A one-armed show robot should look as if it had two shoulders, so the bare side of its chest needs a round, stepped cover. The chest there is a disc of 86 mm with a 3 mm rounded edge; it has a raised ring of 70 mm inside and 73.6 mm outside diameter, 1.5 mm high, and at its centre an 8 mm deep pilot hole for a 2.9 mm tapping screw. The cover may stand out 47 mm before it passes the side of the base, sees only children's knocks and a few drops of water indoors, and one is made a year.

Only knocks load this cover, so it should be light and come off with one screw. I print it in PA12 as a hollow stepped drum, 39 mm long. That stays 8 mm inside the side of the base.

Its foot is 80 mm across, exactly the flat part of the chest inside the rounded edge. The open rim drops over the raised ring with 0.3 mm of room all round, so the ring centres the drum and the screw only holds it.

The screw's head bears on a 2.4 mm floor at the bottom of a central post, and a 6.2 mm well leads the driver down to it. Walls are mostly 2 to 3 mm. Two grooves round the nose, 1 mm wide and 0.7 mm deep, are for looks. The steps and the nose's end are rounded by 3 mm, because children will touch them. The well's mouth has only a 0.4 mm chamfer and the grooves' edges are drawn square, so I break the grooves' edges with fine sandpaper after printing.

The model, in build123d:

```python
"""Shoulder drum."""

import math
from collections import namedtuple
from build123d import *

ADD = Mode.ADD
CUT = Mode.SUBTRACT
WALL, THIN = 2.4, 2  # floor under the screw's head; wall at the drum's end
Tapping = namedtuple("Tapping", "d head high clear coarse pilot well")
BIG = Tapping(2.9, 5.5, 2.4, 3.2, 3.6, 2.3, 6.2)
CHEST_HALF = 34
DRUM_END, DRUM_RINGS = 73, (22, 26)
SEAM_W = 1
SEAM_DEEP = 0.7


def posts(d, spots, zs, mode=ADD, on=Plane.XY):
    """Round bosses or holes at these spots."""
    with BuildSketch(on.offset(min(zs))) as outline:
        with Locations(*spots):
            Circle(d / 2)
    extrude(outline.sketch, abs(zs[1] - zs[0]), on.z_dir, mode=mode)


def turned(profile, mode=ADD, on=Plane.XY):
    """A (radius, z) profile revolved about that plane's z."""
    with BuildSketch(Plane(on.origin, x_dir=on.x_dir, z_dir=-on.y_dir)) as outline:
        Polygon(*profile, align=None)
    revolve(outline.sketch, Axis(on.origin, on.z_dir), mode=mode)


def bore(d, at, mouth, floor, on=Plane.XY, lead=0.4):
    """A bore with a lead-in chamfer at its mouth."""
    way = math.copysign(1, floor - mouth)
    turned([(0, mouth), (d / 2 + lead, mouth), (d / 2, mouth + way * lead), (d / 2, floor), (0, floor)], CUT, Plane(on.location * Pos(*at, 0)))


ORIGIN = [(0, 0)]

length = DRUM_END - CHEST_HALF
with BuildPart() as drum:
    turned([(0, 0), (40, 0), (37.5, 13), (24.5, 18), (21.5, length), (0, length)])
    fillet(drum.edges().filter_by(GeomType.CIRCLE).filter_by(lambda e: e.center().Z > 1), 3)
    for z in DRUM_RINGS:  # grooves round its nose
        floor = 24.5 - 3 * (z - 18) / (length - 18) - SEAM_DEEP
        turned([(floor, z - SEAM_W / 2), (floor + 2, z - SEAM_W / 2), (floor + 2, z + SEAM_W / 2), (floor, z + SEAM_W / 2)], CUT)
    turned([(4.5, 0), (37.1, 0), (37.1, 2), (35.2, 11.2), (22.5, 16.3), (19.5, length - THIN - 1), (18, length - THIN), (4.5, length - THIN)], CUT)
    bore(BIG.well, (0, 0), length, WALL)
    posts(BIG.clear, ORIGIN, (0, WALL), CUT)

result = drum.part
```
